Between the motor and the side brush of a robot vacuum cleaner runs a double gear on a fixed steel pin, 2 mm thick. We need 60,000 a year.

Heights are from the boss that carries it; a second boss faces it 7.4 mm above. On one side, 18.5 mm away, the motor's acetal pinion has 10 teeth with a profile shift of +0.2, from 3.2 to 7.8 high. On the other, 15 mm away, the brush's acetal gear has 50 teeth with a shift of −0.2, from 0.7 to 4.2 high. All are module 0.5. The two stages reduce by 6.4 and by 5. The housing leaves 34 mm across round the pin.

It turns at about 650 rpm. The brush takes up to 0.05 N m at its own gear, and up to 0.12 for a second when it jams. Grease is put in once, at assembly.

The reductions fix the teeth: 64 toward the motor and 10 toward the brush. Their shifts, −0.2 and +0.2, cancel those of the mates and thicken the small pinion.

A jammed brush loads that pinion with up to 0.12/0.0125 = 9.6 N over 3.5 mm of face, about 27 MPa at the root. PA6 carries it, and both mates are acetal, so no gear runs against its own material.

The large wheel would strike the brush gear if they were level, since their circles overlap. It therefore starts 4.7 mm up, 0.5 above that gear. It is 2.5 mm wide and 32.8 across. A recess thins its web to 1.5 mm, nearer to the thickness of the teeth, so that it cools evenly.

The bore is 2.15 mm and runs freely on the pin. The gear is 7.1 mm long between bosses 7.4 apart. Both rows of teeth are straight and draw from one mould without slides.

The part in build123d (millimetres):

```python
"""Brush idler. The boss that carries it lies at z = 19.8, and the pin's axis is z."""

from math import acos, cos, degrees, pi, radians, sin, tan
from build123d import *

BRUSH_M = 0.5
BRUSH_IDLER_TEETH = 64
BRUSH_PINION_TEETH = 10
ADD = Mode.ADD
CUT = Mode.SUBTRACT
ASIDE = Mode.PRIVATE
ARC = "arc"


def polar(r, angle, centre=(0, 0)):
    return centre[0] + r * cos(radians(angle)), centre[1] + r * sin(radians(angle))


def disc(d, *centres):
    with BuildSketch() as sketch:
        with Locations(*(centres or [(0, 0)])):
            Circle(d / 2)
    return sketch.sketch


def outline(*points):
    """A closed outline: (x, y) is a corner, (x, y, r) a rounded corner, (x, y, ARC) a point on an arc between its neighbours."""
    if sum(a[0] * b[1] - a[1] * b[0] for a, b in zip(points, points[1:] + points[:1])) < 0:
        points = points[::-1]
    edges = [Edge.make_three_point_arc(before[:2], here[:2], after[:2]) if ARC in here else Edge.make_line(here[:2], after[:2])
             for before, here, after in zip(points[-1:] + points[:-1], points, points[1:] + points[:1]) if ARC not in after]
    with BuildSketch() as sketch:
        add(Face(Wire(edges)))
        for x, y, r in (p for p in points if len(p) == 3 and ARC not in p):
            fillet(sketch.vertices().sort_by_distance((x, y, 0))[0], r)
    return sketch.sketch


def teeth(module, count, shift=0.0, thinned=0.06):
    """A 20 degree involute gear with a tooth on +x."""
    pressure, pitch = radians(20), module * count / 2
    base, root = pitch * cos(pressure), pitch - module * (1.25 - shift)
    tip = pitch + module * (shift + (1 if count > 12 else 0.85))
    start = max(base, root)

    def half(r):
        roll = acos(base / max(r, base))
        return degrees((pi / 2 + 2 * shift * tan(pressure) - thinned / module) / count + tan(pressure) - pressure - tan(roll) + roll)

    flank = [(root,)] * (root < base - 0.02) + [(start,), ((start + tip) / 2, ARC), (tip,)]
    return outline(*[(*polar(r, 360 * k / count + way * half(r)), *kind) for k in range(count) for way in (-1, 1) for r, *kind in flank[::-way]])


def feature(solids, mode):
    if mode is not ASIDE:
        add(solids, mode=mode)
    return solids


def plate(sketch, z0, z1, mode=ADD):
    """Extrudes the sketch straight, for what is thin or must fit."""
    return feature([extrude(Plane.XY.offset(min(z0, z1)) * face, abs(z1 - z0), mode=ASIDE).solid() for face in sketch.faces()], mode)


with BuildPart() as gear:
    plate(teeth(BRUSH_M, BRUSH_PINION_TEETH, 0.2, 0.03), 19.9, 24.5)
    plate(teeth(BRUSH_M, BRUSH_IDLER_TEETH, -0.2, 0.08), 24.5, 27)
    plate(disc(27) - disc(7.4), 26, 27, CUT)
    plate(disc(2.15), 19.9, 27, CUT)

result = gear.part
```
